Please design the floor of a welded steel socket that grips the end of an arm's forearm.

The forearm is a 60 mm square aluminium profile with a 10 mm T-slot along the middle of its underside. Measure x from its end face. The socket's two upright side plates, 10 mm thick, have their inner faces 61 mm apart; they run to x = 69 and their lower edges lie 6 mm below the forearm. A similar crosspiece closes the socket above.

A brake's reaction block, 40 mm wide, hangs below from x = 4 to 98. It is held by two M8 screws at x = 66 and 87, which go up into the forearm's slot. The brake presses it upwards with 1.1 kN. Tightening bolts twists the socket with 300 Nm. One per arm, 20 a year.

Two jobs fall to this piece: closing the socket against twist, and giving the brake's block a flat seat. A rectangle 98 x 61 x 6 mm does both. It is laser-cut with its holes from S355, to match the side plates it is welded to.

The 61 mm width fits between the side plates, and the 6 mm thickness brings it level with their lower edges, so the seat is flush.

With the crosspiece above it forms a closed box of about 71 x 67 mm. There 300 Nm gives 300,000 / (2 x 71 x 67 x 6) = 5 MPa of shear.

The strap runs on 29 mm past the side plates, to x = 98, so that the whole block is backed and the brake's push goes straight up into the forearm. Two 9 mm holes at x = 66 and 87 let the block's screws through to the slot.

CAD program (build123d, mm):

```python
"""Lower strap. The forearm's end face, the brief's x = 0, lies at x = -523 here; z = 0 is the underside, where the brake's block sits."""

import math
from build123d import *

clearance = {5: 5.5, 6: 6.6, 8: 9, 10: 11, 12: 13.5}  # ISO 273 medium holes
shim_t = 0.5
deck = 1000
forearm, forearm_x = 60, (-523, 43)
strap_t = 6
socket_half = forearm / 2 + shim_t
anvil_x = (-519, -425)
anvil_screws = (-457, -436)
UP = (0, 0, 1)


def outline(*corners):
    """A face through corners (x, y), or (x, y, radius) where they are rounded."""
    points, ends = [Vector(c[0], c[1]) for c in corners], []
    with BuildSketch() as sketch:
        with BuildLine():
            for k, corner in enumerate(corners):
                here = points[k]
                if len(corner) == 2:
                    ends.append((here, here))
                    continue
                back, on = (points[k - 1] - here).normalized(), (points[(k + 1) % len(points)] - here).normalized()
                half = math.acos(back.dot(on)) / 2
                leg = corner[2] / math.tan(half)
                ends.append((here + back * leg, here + on * leg))
                ThreePointArc(ends[-1][0], here + (back + on).normalized() * (corner[2] / math.sin(half) - corner[2]), ends[-1][1])
            for (_, a), (b, _) in zip(ends, ends[1:] + ends[:1]):
                if (b - a).length > 1e-6:
                    Line(a, b)
        make_face()
    return sketch.sketch


def rectangle(x0, x1, y0, y1, r=0):
    return outline(*[(x, y, r) if r else (x, y) for x, y in ((x0, y0), (x1, y0), (x1, y1), (x0, y1))])


def pad(face, height, z=0, mode=Mode.ADD):
    extrude(face.moved(Location((0, 0, z))), height, UP, mode=mode)


def through(d, points=((0, 0),)):
    with Locations(*points):
        Hole(d / 2, deck)


with BuildPart() as part:
    pad(rectangle(forearm_x[0], anvil_x[1], -socket_half, socket_half), strap_t)
    through(clearance[8], [(x, 0) for x in anvil_screws])

result = part.part
```
